A disinfection robot presses each driven wheel to the floor with a coil spring. This part locates one end of that spring; the same part must serve at both ends.

- Spring: 27 mm outside, 20.6 mm bore, 3.2 mm wire with closed ends.
- The spring stands between an aluminium arm 30 mm wide and a steel bridge 32 mm wide. Their faces are 66 mm apart, and the spring should work at 61 to 63 mm.
- Each face has an 8.3 mm hole on the spring's axis: 5 mm deep in the arm, through 4 mm of steel in the bridge.
- Load: 181 N at rest, 263 N at full bump, when the spring is 51 mm long. The arm tilts by 5.7° each way.
- The spring must not wear the aluminium.
- Wet floors and disinfectant.
- 400 a year.

The spring needs centring, and something softer than steel between it and the arm. Acetal does both, and water and wiping don't rust it. At 400 a year I turn it from bar, which needs no mould.

The flange is 28 mm across, so it carries the whole 27 mm coil and stays within the 30 mm arm. It is 2 mm thick; two of them leave the spring 62 mm. At full bump, 263 N on the coil's ring of about 240 mm² is 1.1 MPa, which is little for acetal.

A 19 mm spigot, 6 mm long, stands in the spring with 0.8 mm of play all round, so the coil doesn't bind as the arm tilts. Two spigots take 12 mm of the 51 mm left at full bump, so they never meet. Its 1 mm chamfer guides the coil on.

The 8 mm peg is 3 mm long. It fits both holes and doesn't come through the bridge.

CAD program (CadQuery, mm):

```python
"""Spring seat."""

import cadquery as cq

SEAT_D, SEAT_T, SEAT_SPIGOT, SEAT_SPIGOT_L, SEAT_PEG, SEAT_PEG_L = 28, 2, 19, 6, 8, 3

result = (
    cq.Workplane("XY")
    .circle(SEAT_D / 2)
    .extrude(SEAT_T)
    .union(cq.Workplane("XY").circle(SEAT_SPIGOT / 2).extrude(SEAT_T + SEAT_SPIGOT_L))
    .union(cq.Workplane("XY").circle(SEAT_PEG / 2).extrude(-SEAT_PEG_L))
    .faces(">Z")
    .edges()
    .chamfer(1)
    .faces("<Z")
    .edges()
    .chamfer(0.5)
)
```
